A spraying drone's tank hangs between four legs, and two cross tubes brace them. One kind of bracket is to serve at all eight places.

- Leg: 18 mm tube with a plain surface, leaning 22° from the upright toward the drone's middle.
- The hung part offers a level face under the bracket, with an M4 screw 40 mm from the leg's axis, measured level toward the middle.
- Datum height: that level face, where the leg's axis crosses it.
- Load: 92 N downward at the screw, when the rotors pull fully with tank and battery aboard.
- The legs must not be drilled here, and the bracket has to slide along them at assembly.
- Crop chemicals and daily rinsing.
- 16,000 a year.

The awkward thing is the angle: a bore tilted 22° to a level tab. Die casting gives that shape directly, and 16,000 a year carry the tool. The metal is A380, painted.

A slit ring, 26 mm outside and 13 mm high, grips the leg. The bore is cast on a tapered core and drilled to 18.2 mm, with cast lead-ins, so that it slides on easily. An M3 screw across the slit closes it, and the leg stays undrilled. As the legs splay, the part screwed to the tabs also settles each ring's height and angle.

The tab is 5 mm thick and 16.4 wide at its root. From the ring's edge to the screw is 26 mm, so 92 N gives 2.4 N·m and about 35 MPa, against a yield near 160. The M4 hole is 4.5 mm.

The model, in FreeCAD:

```python
"""Leg clamp. z runs up the leg's axis and y toward the drone's middle, so the upright is the normal of LEVEL. A slit ring with a level tab; the tab's underside lies in LEVEL. The legs splay, so the tank or cross tube on the tabs sets each ring's height and angle."""

import math
import FreeCAD as App
import Part
from FreeCAD import Vector

CLEAR = {3: 3.4, 4: 4.5, 5: 5.5}  # clearance holes, ISO 273 medium
DIE_DRAFT = 2
LEG_LEAN = 22
LEG_CLAMP_BORE = 18.2
LEG_LEAD_IN = 0.8
OUTER_DRAFT = 1.2  # on the outside of slim die castings
RING_D, RING_H, TAB_W, TAB_T, TAB_HOLE, TAB_END = 26, 13, 17, 5, 40, 8
SLIT_W, PINCH_Y, PINCH_W, PINCH_END = 4, -15, 15, 5


def sin(angle):
    return math.sin(math.radians(angle))


def cos(angle):
    return math.cos(math.radians(angle))


def tan(angle):
    return math.tan(math.radians(angle))


LEVEL = App.Placement(Vector(0, 0, 0), App.Rotation(Vector(1, 0, 0), LEG_LEAN))
PINCH_Z = (RING_H / 2 + PINCH_Y * sin(LEG_LEAN)) / cos(LEG_LEAN)


def clamp_mouth(height, inward):
    """The lead-in that is cast in a leg clamp's level face."""
    wires = []
    for deep in (0, 2 * LEG_LEAD_IN):
        radius, level = LEG_CLAMP_BORE / 2 + LEG_LEAD_IN - deep, height + inward * deep * 1.5
        y = level * tan(LEG_LEAN)
        # the ellipse starts at -y, so the seam falls in the slit
        ellipse = Part.Ellipse(Vector(0, y - radius / cos(LEG_LEAN), level), Vector(radius, y, level), Vector(0, y, level))
        wires.append(Part.Wire([ellipse.toShape()]))
    return Part.makeLoft(wires, True, False).transformed(LEVEL.toMatrix())


def level_slab(thickness):
    """A wide slab that stands on LEVEL."""
    size = 4 * TAB_HOLE
    slab = Part.makeBox(size, size, thickness, Vector(-size / 2, -size / 2, 0))
    return slab.transformed(LEVEL.toMatrix())


def tab_profile(z, inset):
    """The tab's outline, round at its outer end; the inner end is inside the ring."""
    r = TAB_W / 2 - inset
    y = (TAB_HOLE + TAB_END) * cos(LEG_LEAN) - TAB_W / 2
    a, b, c, d = Vector(r, 0, z), Vector(r, y, z), Vector(-r, y, z), Vector(-r, 0, z)
    return Part.Wire([
        Part.LineSegment(a, b).toShape(),
        Part.Arc(b, Vector(0, y + r, z), c).toShape(),
        Part.LineSegment(c, d).toShape(),
        Part.LineSegment(d, a).toShape(),
    ])


def pinch_profile(z, inset):
    """The pinch block's outline, with rounded outer corners; the inner end is inside the ring."""
    r = 2 - inset
    x, y = PINCH_W / 2 - 2, PINCH_Y - PINCH_END + 2
    k = r * cos(45)
    a, b, c = Vector(-x - r, 0, z), Vector(-x - r, y, z), Vector(-x, y - r, z)
    d, e, f = Vector(x, y - r, z), Vector(x + r, y, z), Vector(x + r, 0, z)
    return Part.Wire([
        Part.LineSegment(a, b).toShape(),
        Part.Arc(b, Vector(-x - k, y - k, z), c).toShape(),
        Part.LineSegment(c, d).toShape(),
        Part.Arc(d, Vector(x + k, y - k, z), e).toShape(),
        Part.LineSegment(e, f).toShape(),
        Part.LineSegment(f, a).toShape(),
    ])


drilled = True

foot, height = (PINCH_Y - PINCH_END) * tan(LEG_LEAN) - 1, 3 * RING_H
inset = height * tan(OUTER_DRAFT)

tab = Part.makeLoft([tab_profile(foot, 0), tab_profile(foot + height, inset)], True, True)
ring = Part.makeCone(RING_D / 2, RING_D / 2 - inset, height, Vector(0, 0, foot))
pinch = Part.makeLoft([pinch_profile(foot, 0), pinch_profile(foot + height, inset)], True, True)

clamp = ring.fuse(pinch).common(level_slab(RING_H))
clamp = clamp.fuse(tab.common(level_slab(TAB_T))).removeSplitter()

points = [Vector(s * (SLIT_W / 2 + (z - foot) * tan(DIE_DRAFT)), 0, z) for s, z in ((-1, foot), (1, foot), (1, height), (-1, height))]
slit = Part.Face(Part.makePolygon(points + points[:1])).extrude(Vector(0, -RING_D, 0))
clamp = clamp.cut(slit)

for mouth in (clamp_mouth(0, 1), clamp_mouth(RING_H, -1)):
    clamp = clamp.cut(mouth)

if drilled:
    clamp = clamp.cut(Part.makeCylinder(LEG_CLAMP_BORE / 2, 2 * height, Vector(0, 0, -height)))
    tab_hole = Part.makeCylinder(CLEAR[4] / 2, 3 * TAB_T, Vector(0, TAB_HOLE, -1.5 * TAB_T))
    clamp = clamp.cut(tab_hole.transformed(LEVEL.toMatrix()))
    pinch_point = Vector(0, PINCH_Y, PINCH_Z)
    clamp = clamp.cut(Part.makeCylinder(CLEAR[3] / 2, PINCH_W, pinch_point, Vector(1, 0, 0)))
    clamp = clamp.cut(Part.makeCylinder(3 / 2, PINCH_W, pinch_point, Vector(-1, 0, 0)))  # M3

result = clamp.removeSplitter()
Part.show(result)
```
